The robot's two floor cables plug in at the rear of its base, and I need the panel that carries their sockets and closes the opening. Measure everything from the centre of that opening, looking at the base from behind.

The opening is 300 × 90 mm. Round it are six M6 threads, at 0 and ±166 mm across and ±58 mm up. The flat face ends 78 mm above the centre. A foam gasket goes between, with 2 mm spacers on the screws.

The power socket sits 50 mm to the left. Its body is 109 × 45 mm, and its flange has four M4 holes on 130 × 35 mm. The signal socket sits 95 mm to the right: body 25 mm round, four M4 holes on 30 × 30 mm. Both flanges are 4 mm thick and go on from outside; nobody can hold a nut behind them. Cables get tugged and trodden on, and coolant splashes. We build 1,500 a year.

With no hand behind the panel, the socket screws need threads in the plate itself. Steel S355 of 4.76 mm gives an M4 thread 4.76 / 0.7 = 6.8 turns, so no inserts or nuts are needed. The same thickness keeps the plate stiff against a pull on the cables.

It is a flat laser-cut blank, tapped and then powder-coated. The eight M4 threads are plugged for the coating, as powder would clog them. The outline is 360 × 140 mm with 10 mm corners. It laps the opening by 30 mm at the ends and 25 mm above and below, which gives the gasket its seat, and it stays 8 mm below the end of the flat face.

The power cut-out is 110 × 46 mm and the signal hole 26 mm, so each body has 0.5 mm of play a side and the flange covers the gap. Six 6.6 mm holes match the base.

The model, in FreeCAD:

```python
"""Connector plate."""

import FreeCAD as App
import Part
from FreeCAD import Vector

CLEARANCE = {3: 3.4, 4: 4.5, 5: 5.5, 6: 6.6, 8: 9, 10: 11, 12: 13.5, 16: 17.5, 20: 22}
PANEL_SHEET = 4.76
PANEL = (360, 140)
PANEL_SCREWS = [(y, 58 * s) for s in (-1, 1) for y in (-166, 0, 166)]
POWER_SOCKET = ((-50, 0), (110, 46))
SIGNAL_SOCKET = ((95, 0), 26)


def panel(centre, size, radius, thickness, z=0):
    (x, y), (w, h) = centre, size
    box = Part.makeBox(w, h, thickness, Vector(x - w / 2, y - h / 2, z))
    corners = [e for e in box.Edges if e.BoundBox.ZLength > thickness / 2]
    return box.makeFillet(radius, corners)


def drill(shape, holes, thickness):
    return shape.cut([Part.makeCylinder(d / 2, thickness + 2, Vector(x, y, -1)) for x, y, d in holes])


def flat_piece(thickness, size, radius, holes, *windows):
    """A rectangle with round holes (x, y, diameter) and windows (centre, size, radius)."""
    piece = panel((0, 0), size, radius, thickness)
    for centre, window, corner in windows:
        piece = piece.cut(panel(centre, window, corner, thickness + 2, -1))
    return drill(piece, holes, thickness)


SOCKET_SCREWS = [(c[0] + x * s, y * t) for c, x, y in ((POWER_SOCKET[0], 65, 17.5), (SIGNAL_SOCKET[0], 15, 15)) for s in (-1, 1) for t in (-1, 1)]


def connector_plate_blank():
    holes = [(x, y, CLEARANCE[6]) for x, y in PANEL_SCREWS]
    return flat_piece(PANEL_SHEET, PANEL, 10, [*holes, (*SIGNAL_SOCKET[0], SIGNAL_SOCKET[1])], (*POWER_SOCKET, 4))


plate = drill(connector_plate_blank(), [(x, y, 4) for x, y in SOCKET_SCREWS], PANEL_SHEET)

result = plate
Part.show(result)
```
